Behind the connector panel of a robot's junction box sits a circuit board that fitters must reach without unplugging the panel, through a window 80 mm wide and 224 mm high, and this part closes the window. From the window's centre, the panel has M5 threads at 48 mm to each side and 122 mm up and down; the panel's edge lies 63 mm away on one side, the nearest socket 71 mm away on the other, and screw heads 142 mm above and below. It presses a foam gasket down to 2 mm, where spacer rings stop it, and must keep out dust and hose water (IP65), with 100 needed a year.

A flat plate is enough, since the gasket does the sealing. It is 3 mm DC01 sheet, cut by laser and painted.

At 116 x 268 mm it overlaps the window by 18 mm at the sides and 22 mm at the ends, which gives the foam a broad land. It stays 5 mm inside the panel's edge, 13 mm from the nearest socket and 8 mm from the screw heads. The corners have an 8 mm radius.

Four 5.5 mm holes match the threads. They lie outside the window, so the screws sit beyond the opening and the foam can run past them. The threads run through the panel into the box, and water could follow a screw inside, so the screws go in with thread locker, which fills the thread; it is renewed each time the lid has been off. The spacer rings let each screw be tightened fully without crushing the gasket.

Four screws make the lid quick to open, but leave 244 mm of each long side without one. Whether the foam seals there against a hose is to be tested.

The part in build123d (millimetres):

```python
"""Converter lid. The origin is the middle of the panel, so the window's centre lies at x = 122; z = 0 is the face on the gasket."""

import math
from functools import cache
from typing import NamedTuple
from build123d import *

PITCH = {3: 0.5, 4: 0.7, 5: 0.8, 6: 1, 8: 1.25, 10: 1.5, 12: 1.75, 16: 2, 20: 2.5, 24: 3}
CLEAR = {3: 3.4, 4: 4.5, 5: 5.5, 6: 6.6, 8: 9, 10: 11, 12: 13.5, 16: 17.5, 20: 22, 24: 26}
LEAD = 0.6  # lead-in chamfer of seats
SEAL_MOUTH = (1.5, 30)  # length and angle of the lead-in to a shaft seal's seat


class Holes(NamedTuple):
    """Like holes in one face, whose z points out of the metal."""
    face: Plane
    at: list
    d: float
    depth: float
    kind: str = "through"  # or blind, tapped, tapped through, reamed, reamed through, counterbore, bored, seat, seal seat, faced
    fine: float = 0  # pitch of a fine thread

    @property
    def pitch(self):
        return self.fine or PITCH[self.d]

    @property
    def lead(self):
        """Length and angle of the lead-in."""
        return {"seat": (LEAD, 45), "bored": (LEAD, 45), "seal seat": SEAL_MOUTH}.get(self.kind)

    def places(self, lift=0):
        return [self.face.location * Pos(x, y, lift) for x, y in self.at]


def top(z, x=0, y=0):
    return Plane((x, y, z), (1, 0, 0), (0, 0, 1))


def grid(dx, dy, x=0, y=0):
    return [(x + i * dx / 2, y + j * dy / 2) for i, j in ((-1, -1), (1, -1), (1, 1), (-1, 1))]


CENTRE = [(0, 0)]
BOX_T = 3
LID_AT = (122, 0)
LID = (116, 268)
LID_SCREWS = grid(96, 244, 122)


def pad(face, w, h, depth, r=0, at=CENTRE, mode=Mode.ADD):
    """A rectangle with corners of radius r, from a face inward."""
    with BuildSketch(face) as plan:
        with Locations(*at):
            RectangleRounded(w, h, r) if r else Rectangle(w, h)
    extrude(plan.sketch, depth, dir=-face.z_dir, mode=mode)


def drill(*patterns):
    """Cuts patterns of holes. Blind ones end in the drill's point, and the tap drill runs three pitches past the thread."""
    for h in patterns:
        r, point = h.d / 2, math.tan(math.radians(20))
        if h.kind == "tapped":
            core, deep = (h.d - h.pitch) / 2, h.depth + 3 * h.pitch
            end = [(core, -h.depth), (core, -deep), (0, -deep - core * point)]
        else:
            end = [(0, -h.depth - r * {"blind": math.tan(math.radians(31)), "reamed": point}.get(h.kind, 0))]
        mouth = [(r + h.lead[0] * math.tan(math.radians(h.lead[1])), 0), (r, -h.lead[0])] if h.lead else [(r, 0)]
        half = Face(Wire.make_polygon([(x, 0, z) for x, z in [(0, 0), *mouth, (r, -h.depth), *end]]))
        tool = Solid.revolve(half, 360, Axis.Z)
        add([tool.moved(place) for place in h.places()], mode=Mode.SUBTRACT)


@cache
def make_converter_lid():
    with BuildPart() as lid:
        pad(top(BOX_T, *LID_AT), *LID, BOX_T, 8)
        drill(Holes(top(BOX_T), LID_SCREWS, CLEAR[5], BOX_T))
    return lid.part


result = make_converter_lid()
```
